The right elevon of our drone (right as seen from ahead) is soft foam, about 9 mm thick at the hinge. A control horn is screwed to its top, and a carbon tube in its underside carries the twist out to the tip. Design the piece that joins horn and tube through the foam.

Datum: the elevon's top face, midway between the horn's two screws; x outboard, y aft, z up.
- Horn: base 1.6 mm thick, with 2.2 x 6.5 mm tapping screws at x = ±6.5. The foam has 5.2 mm holes there.
- Tube: 5 mm outside, axis 5.9 mm below the top face. It passes x = -1.6, y = -8.8 and runs outboard, swept 27.4° forward. It begins 16 mm inboard of that point.

The servo can put 0.9 N m into the tube at stall. Outdoors, 300 a year.

Screws pulled up on foam would only crush it. So two 5 mm bosses stand on a 20 x 11 x 4.5 mm plate and reach 3.2 mm up through the foam to the horn. The screws then clamp nylon against nylon. They go 4.9 mm into a depth of 7.7 mm.

The tube passes the plate's front inboard corner at an angle. There I add a saddle, 26 mm long with 1.2 mm walls. It is a trough that wraps the tube from below and is open at the top, so tube and plate can both be laid in from the underside. Its bore is 5.1 mm, for glue.

At stall, 0.9 N m on a 2.5 mm radius is 360 N at the tube's surface. The lower half of the trough gives about 208 mm² of glue, so the bond sees 1.7 MPa.

The plate meets the saddle along only 11.5 mm. With no help from the foam, 0.9 N m would bend a 2 mm section there to about 117 MPa; printed PA12 breaks at about 48 MPa. So the plate is 4.5 mm thick, which brings the stress to 23 MPa. The extra depth goes downward, and the plate's rear edge stands up to about 3 mm out of the thinning foam, into free air.

The skewed saddle makes the piece right-handed. Printed in PA12 powder, the angle costs no extra work.

CAD program (build123d, mm):

```python
"""Right backing plate. The origin is on the plate's upper face, 3.2 mm below the brief's datum; the axes are the brief's."""

import functools
from build123d import *

UP = (Align.CENTER, Align.CENTER, Align.MIN)
FIT = 0.1  # added to the tube's diameter for glue: 0.05 a side
LEAD_IN = 0.4  # chamfer on what is pushed into a hole or pocket
SPAN = 1400
BOOM_X, BOOM_T = 156, 9  # inner face, thickness
TIP_PLATE_T = 6
ROOT_X, TIP_X = BOOM_X + BOOM_T, SPAN / 2 - TIP_PLATE_T
ROOT = (-2, 344, 66, 22)  # y of leading edge and hinge, z of crest and underside
TIP = (-82, 70)  # y of leading edge and hinge at the wing's tip
HINGE_Z = 48
HINGE_GAP = 1.5
TORQUE_D = 5
TORQUE_AT, SADDLE_L = (40, 10.5, -5.9), 26  # its start along, behind and under the hinge; the backing plate's grip on it
WALL = 1.2
PILOT = 1.8
SERVO_AT = (203, 147, 65.5)
WING_SERVO = (32, 30, 10)
ARM_FACE = 4.5
BALL_OFF = 4
SERVO_X = SERVO_AT[0] + WING_SERVO[0] / 2
LINK_X = SERVO_X + ARM_FACE + BALL_OFF
HORN_T = 4
HORN_Y = 333
HORN_X, HORN_PITCH, HORN_SCREW_Y = LINK_X - BALL_OFF - HORN_T / 2, 13, HORN_Y + 4
BACKING, BACKING_Z = (20, 11, 4.5), 44.8  # thick enough to carry the servo's stall torque into the saddle
HINGE_WAY = Vector(TIP_X - ROOT_X, TIP[1] - ROOT[1], 0).normalized()
HINGE = Plane(Vector(ROOT_X, ROOT[1], HINGE_Z) + Vector(0, 0, 1).cross(HINGE_WAY) * (HINGE_GAP / 2), x_dir=HINGE_WAY, z_dir=(0, 0, 1))
SADDLE = HINGE.location * Pos(TORQUE_AT[0] + SADDLE_L / 2 + 3, TORQUE_AT[1], BACKING_Z - HINGE_Z)


@functools.cache
def make_right_backing_plate():
    """Under the elevon: its bosses reach through the foam to the horn, and its saddle is glued on the torque tube."""
    saddle, axis_z = Plane(Pos(-HORN_X, -HORN_SCREW_Y, -BACKING_Z) * SADDLE), HINGE_Z + TORQUE_AT[2] - BACKING_Z
    across, inner = Plane(saddle.origin, x_dir=saddle.y_dir, z_dir=saddle.x_dir), (TORQUE_D + FIT) / 2
    with BuildPart() as plate:
        with BuildSketch():
            RectangleRounded(*BACKING[:2], 2)
        extrude(amount=-BACKING[2])
        with GridLocations(HORN_PITCH, 0, 2, 1):
            Cylinder(2.5, HINGE_Z - BACKING_Z, align=UP)
        chamfer(plate.edges().filter_by(GeomType.CIRCLE).group_by(Axis.Z)[-1], LEAD_IN)
        for r, length, mode in ((inner + WALL, SADDLE_L, Mode.ADD), (inner, 2 * SADDLE_L, Mode.SUBTRACT)):
            with BuildSketch(across):
                with BuildLine():
                    Polyline((-r, axis_z), (-r, 0), (r, 0), (r, axis_z))
                    ThreePointArc((r, axis_z), (0, axis_z - r), (-r, axis_z))
                make_face()
            extrude(amount=length / 2, both=True, mode=mode)
        with GridLocations(HORN_PITCH, 0, 2, 1):
            Cylinder(PILOT / 2, 10, mode=Mode.SUBTRACT)
    return plate.part


result = make_right_backing_plate()
```
